- Frames the cargo mouth of an outdoor robot, carries its lid and leads rain away.
- Datum: robot's centre on the ground; y to the rear, z up.
- Shell: 3 mm wall ending at z = 526, 302 mm wide, back at y = 218; notches at x = ±36 let water out.
- Liner and bag below z = 512: clear mouth x = ±136, y = -96 to 177.
- Lid: 6 mm foam seal hanging from z = 529.5.
- Hinges: seats at z = 521, M3 screws at x = ±63 and ±93, y = 198.
- Lid drive and cable pass at y = 183 to 199, x = 17 to 46 and -44 to -16.
- Lid straps: M4 at (±126, -88.5), 110 N each.
- Latch: bolt at y = -106.5, z = 503, two M3; the lid's striker comes down to it through the frame at x = 0 to 2, y = -111.5 to -101.5.
- Supports: M4 at x = ±60, z = 505, on faces y = -118 and 212.
- Drain pipes, 10 mm, at (±115, -110).
- Flag mast's stay: 2.9 mm tapping screw at (-135, -110), down into an arm that ends at z = 512.
- Camera housing, in front: its arch reaches back over the frame's sill to y = -117, underside at z = 530.3 over the sill and 528.6 at the back edge, which drips into the gutter.
- 150 yearly.

Rain will get under the lid's edge, so I let it in and lead it off. The frame is a gutter with its floor at z = 514.5. Its outer lip laps over the shell's edge. A 2 mm coaming round the mouth rises to 525.7, which squeezes the seal from 6 to 3.8 mm. Only the food's room is sealed.

Lid drive and cable cross the gutter in collars outside the seal. Collars and front sill reach 528.3, 1.2 mm above the outer lip, so with the lid shut a blocked gutter spills outward. With the lid open it spills over the coaming, which is 1.4 mm lower than the lip, into the food's room, so the drains must be kept clear. Two spouts, 22 mm wide inside, empty it at the back and two pipe sockets at the front, under hoops that hold back leaves.

With so many levels and bosses in one ring, I print it in PA12; a mould would need several slides.

Hinge pads, strap ledges and screw blocks grow from the ring, so lid loads stay in one piece. The strap ledges sit in the front corners and leave 259 mm of mouth behind them. The latch holes are slots, for setting the bolt to the shut lid.

The model, in CadQuery:

```python
"""Rim frame. A gutter all round the mouth. Its lip laps over the shell's edge, its coaming meets the lid's seal, and it carries hinges, latch and check straps."""

import math
import cadquery as cq

SHEET = 2.5
SKIN = [(190, -221, 137, 210), (200, -227, 143, 216), (220, -234, 152, 225), (245, -238, 157, 230), (273, -236, 159, 232),
        (353, -229, 159, 233), (467, -219, 157, 231), (500, -216, 155, 227), (535, -213, 149, 215)]
CREASE_X = 108
CHEEK_Y = -152
HAUNCH_Y = 172
TAIL_TAPER = 3
WALL = 3
SKIN_PLAY = 0.3
SHELL_TOP = 526
ROOF_Z = 543
PLATE_T = 2
LINER_X = 141
LINER_FRONT = -101
LINER_BACK = 182
LINER_R = 10
BAG = 2
PANEL_Y = -120
FRAME_Z, FRAME_BACK, FRAME_SCREW_Z, FRAME_SCREWS_X = 512, 212, 505, (-60, 60)  # rim frame
GUTTER_Z, HINGE_SEAT, COAMING_Z, RIM_WALL = 514.5, 521, 525.7, 1.6
RIM_TOP, SILL_Z = 527.1, 528.3  # sill and collars stand above the outer lip, so that a full gutter spills outward while the lid is shut
SCUPPERS_X, SCUPPER_W, SPOUT_Y = (-36, 36), 28, 227.5  # open outlets of the gutter through the back
PIPES = [(x, -110) for x in (-115, 115)]
PIPE_D = 10
HINGE_Y = 209
HINGE_X = 78
LEAF_Y = -11
FIXED_HOLES = [(x, LEAF_Y) for x in (-15, 15)]
ACTUATOR_X = 30
LID_WAYS, WAY_Y = [(ACTUATOR_X - 13, ACTUATOR_X + 16), (-44, -16)], (182.6, 199.4)  # clevis and cable pass the gutter outside the seal
CHECK_X = 126
CHECK_FOOT = (-88.5, 502)
BOLT_AT = (-106.5, 503)
LATCH_HOLES = (-38, -18)
STAY_AT = (-135, -110)


def outline(work, points):
    """Draws a closed line through corners (a, b), or (a, b, radius) where they are rounded."""
    path = []
    for before, point, after in zip([points[-1], *points], points, [*points[1:], points[0]]):
        corner = cq.Vector(*point[:2])
        if len(point) == 2:
            path.append([corner])
            continue
        radius = point[2]
        u = (cq.Vector(*before[:2]) - corner).normalized()
        v = (cq.Vector(*after[:2]) - corner).normalized()
        half = u.getAngle(v) / 2
        reach = radius / math.tan(half)
        middle = corner + (u + v).normalized() * (radius / math.sin(half) - radius)
        path.append([corner + u * reach, middle, corner + v * reach])
    work = work.moveTo(path[0][-1].x, path[0][-1].y)
    for start, *arc in [*path[1:], path[0]]:
        work = work.lineTo(start.x, start.y)
        if arc:
            work = work.threePointArc(*arc)
    return work.close()


def both_sides(points):
    """The right half of an outline, completed by its mirror image."""
    return [*points, *[(-p[0], *p[1:]) for p in reversed(points)]]


def rounded(a0, a1, b0, b1, radius):
    return [(a0, b0, radius), (a1, b0, radius), (a1, b1, radius), (a0, b1, radius)]


def prism(axis, points, start, end):
    """Extrudes an outline along "x" (corners y, z), "y" (x, z) or "z" (x, y)."""
    plane, way = {"x": ("YZ", 1), "y": ("XZ", -1), "z": ("XY", 1)}[axis]
    return outline(cq.Workplane(plane).workplane(offset=way * start), points).extrude(way * (end - start))


def block(x0, x1, y0, y1, z0, z1):
    return cq.Workplane("XY").box(x1 - x0, y1 - y0, z1 - z0, centered=False).translate((x0, y0, z0))


def rods(points, z, d, length):
    """Upright cylinders from a height, downward if the length is negative."""
    return cq.Workplane("XY", origin=(0, 0, z)).pushPoints(points).circle(d / 2).extrude(length)


def skin_row(z):
    """Front, half width and back at a height, on curves that pass through the rows and never overshoot them."""
    rates = [[(q - p) / (b[0] - a[0]) for p, q in zip(a, b)] for a, b in zip(SKIN, SKIN[1:])]
    slopes = [rates[0], *([2 * p * q / (p + q) if p * q > 0 else 0 for p, q in zip(a, b)] for a, b in zip(rates, rates[1:])), rates[-1]]
    k = min(max(sum(row[0] <= z for row in SKIN) - 1, 0), len(SKIN) - 2)
    h = SKIN[k + 1][0] - SKIN[k][0]
    t = (z - SKIN[k][0]) / h
    return [(1 + 2 * t) * (1 - t) ** 2 * a + t * (1 - t) ** 2 * h * p + t * t * (3 - 2 * t) * b + t * t * (t - 1) * h * q
            for a, b, p, q in zip(SKIN[k], SKIN[k + 1], slopes[k], slopes[k + 1])][1:]


def skin_at(z, wall=0):
    """The same, a wall's thickness further in."""
    return [v + way * wall * math.hypot(1, b - a) for v, a, b, way in zip(skin_row(z), skin_row(z - 0.5), skin_row(z + 0.5), (1, -1, -1))]


def skin_section(z, wall):
    """Flat front and back, creased into round cheeks and haunches, and slightly crowned sides."""
    front, half, back = skin_at(z, wall)
    crease, edges = CREASE_X - wall / 5, []
    for s in (1, -1):
        cheek, haunch = (s * half, CHEEK_Y, z), (s * (half - TAIL_TAPER), HAUNCH_Y, z)
        edges += [cq.Edge.makeTangentArc(cheek, (0, -1, 0), (s * crease, front, z)),
                  cq.Edge.makeThreePointArc(cheek, (s * half, 0, z), haunch),
                  cq.Edge.makeTangentArc(haunch, (0, 1, 0), (s * crease, back, z))]
    edges += [cq.Edge.makeLine((-crease, y, z), (crease, y, z)) for y in (front, back)]
    return cq.Wire.assembleEdges(edges)


def scupper(x, grow=0, top=SHELL_TOP):
    """The notch in the back panel through which the gutter spills"""
    half, low, radius = SCUPPER_W / 2 + grow, FRAME_Z - SKIN_PLAY - grow, 8.3 + grow
    return [(x + half, top), (x + half, low, radius), (x - half, low, radius), (x - half, top)]


SILL_LINE = [(141.5, PANEL_Y + PLATE_T - RIM_WALL), (146, -115.8)]  # front of the rim frame, tucked under the arch


def liner_plan(wall=0):
    return rounded(wall - LINER_X, LINER_X - wall, LINER_FRONT + wall, LINER_BACK - wall, LINER_R - wall)


HINGE_SPOTS = [(s * HINGE_X + x, HINGE_Y + y) for s in (-1, 1) for x, y in FIXED_HOLES]


def rim_slab(wall, low, high):
    """The outline of the shell's top edge, a wall's thickness further in."""
    slab = cq.Solid.extrudeLinear(skin_section(SHELL_TOP, wall), [], cq.Vector(0, 0, high - low))
    return cq.Workplane(obj=slab).translate((0, 0, low - SHELL_TOP))


def coaming(grow=0):
    """The line of the lid's seal, which closes the food's room and nothing else."""
    return liner_plan(WALL + BAG - grow)


MOUTH_FRONT = coaming()[0][1]

front, y, (corner, end) = PANEL_Y + PLATE_T, BOLT_AT[0], SILL_LINE
frame = rim_slab(WALL + 0.8, FRAME_Z, RIM_TOP).union(rim_slab(0, SHELL_TOP + 0.1, RIM_TOP))
for x in SCUPPERS_X:  # each spout has a flange that laps over its notch
    frame = frame.union(prism("y", scupper(x, -SKIN_PLAY, RIM_TOP), FRAME_BACK, SPOUT_Y))
    flange = prism("x", [(216, RIM_TOP), (216, SHELL_TOP + 0.1), *[(skin_row(z)[2] + 0.8, z) for z in (SHELL_TOP + 0.1, 520, 514, 508)],
                         (SPOUT_Y, 508), (SPOUT_Y, RIM_TOP)], x - 20, x + 20)
    frame = frame.union(flange.intersect(prism("y", scupper(x, 3, RIM_TOP), 200, 240)))
frame = frame.cut(rim_slab(WALL + 0.8 + RIM_WALL, GUTTER_Z, RIM_TOP))
for x in SCUPPERS_X:
    frame = frame.cut(prism("y", scupper(x, FRAME_Z - SKIN_PLAY - GUTTER_Z, SHELL_TOP - 1.5), FRAME_BACK - 2, 240))
frame = frame.intersect(prism("z", both_sides([*SILL_LINE, (170, end[1]), (170, 240)]), 500, ROOF_Z))
sill = [*SILL_LINE, (end[0] + 0.8, end[1]), (end[0] + 0.8, end[1] + RIM_WALL), (end[0] - 0.6, end[1] + RIM_WALL), (corner[0] - 0.6, front)]
frame = frame.union(prism("z", both_sides(sill), FRAME_Z, SILL_Z))
frame = frame.union(prism("z", coaming(2), FRAME_Z, COAMING_Z))
for x0, x1 in LID_WAYS:  # collars; the seal covers their low side
    frame = frame.union(prism("x", [(coaming()[2][1], FRAME_Z), (coaming()[2][1], COAMING_Z), (WAY_Y[0] - 1.2, COAMING_Z), (WAY_Y[0] - 1.2, SILL_Z),
                                    (WAY_Y[1] + RIM_WALL, SILL_Z), (WAY_Y[1] + RIM_WALL, FRAME_Z)], x0 - RIM_WALL, x1 + RIM_WALL))
    frame = frame.cut(prism("x", [(WAY_Y[0], FRAME_Z), (WAY_Y[0], GUTTER_Z), (WAY_Y[0] - 2.2, HINGE_SEAT), (WAY_Y[0] - 2.2, SILL_Z),
                                  (WAY_Y[1], SILL_Z), (WAY_Y[1], FRAME_Z)], x0, x1))
frame = frame.union(block(-5, 7, y - 8.5, MOUTH_FRONT, FRAME_Z, COAMING_Z))
frame = frame.union(block(-5, 7, y - 8.5, y + 6.2, FRAME_Z, SILL_Z))
frame = frame.cut(prism("z", rounded(-3, 5, y - 7.2, y + 6.5, 1.5), FRAME_Z, SILL_Z))  # the striker passes
for s in (-1, 1):
    frame = frame.union(block(s * HINGE_X - 20, s * HINGE_X + 20, HINGE_Y + LEAF_Y - 6, HINGE_Y + 4.5, FRAME_Z, HINGE_SEAT))
frame = frame.cut(prism("z", coaming(), FRAME_Z, COAMING_Z))
for s in (-1, 1):  # a ledge in each front corner takes a check strap
    ledge = [(CHECK_X - 6, MOUTH_FRONT - 1), (CHECK_X + 11, MOUTH_FRONT - 1, 6), (CHECK_X + 11, CHECK_FOOT[0] + 6), (CHECK_X - 6, CHECK_FOOT[0] + 6, 5)]
    foot = [(s * CHECK_X, CHECK_FOOT[0])]
    frame = frame.union(prism("z", [(s * p[0], *p[1:]) for p in ledge], FRAME_Z, HINGE_SEAT))
    frame = frame.union(rods(foot, CHECK_FOOT[1], 11, FRAME_Z - CHECK_FOOT[1]))
    frame = frame.cut(rods(foot, CHECK_FOOT[1], 5, 9.5))
frame = frame.cut(rods(HINGE_SPOTS, FRAME_Z, 3.4, HINGE_SEAT - FRAME_Z))
frame = frame.union(prism("y", both_sides([(72, FRAME_SCREW_Z - 8, 4), (72, FRAME_Z)]), front, front + SHEET))
for face, way in ((front, 1), (FRAME_BACK, -1)):
    for x in FRAME_SCREWS_X:
        frame = frame.union(prism("y", rounded(x - 7, x + 7, FRAME_SCREW_Z - 6, GUTTER_Z, 2), face, face + 9 * way))
        frame = frame.cut(cq.Workplane("XZ", origin=(x, face, FRAME_SCREW_Z)).circle(5 / 2).extrude(-9 * way))
for x in LATCH_HOLES:  # slots, in which the latch is set to the shut lid
    frame = frame.cut(prism("y", rounded(x - 1.7, x + 1.7, BOLT_AT[1] - 2.5, BOLT_AT[1] + 2.5, 1.65), front, front + SHEET))
frame = frame.union(rods([STAY_AT], FRAME_Z, 7.5, 5))
frame = frame.cut(rods([STAY_AT], FRAME_Z, 3.6, 5))
frame = frame.union(rods(PIPES, FRAME_Z, PIPE_D + 3.6, -12))  # sockets, which leave the pipe's whole bore open
frame = frame.cut(rods(PIPES, FRAME_Z, PIPE_D + 0.2, -12))
frame = frame.cut(rods(PIPES, FRAME_Z, PIPE_D - 2, GUTTER_Z - FRAME_Z))
for a, b in PIPES:  # a hoop keeps leaves off each drain
    hoop = both_sides([(4.2, 4, 2.5), (4.2, -1), (5.8, -1), (5.8, 5.6, 4)])
    frame = frame.union(prism("y", [(a + p, GUTTER_Z + q, *r) for p, q, *r in hoop], b - 0.8, b + 0.8))

result = frame
```
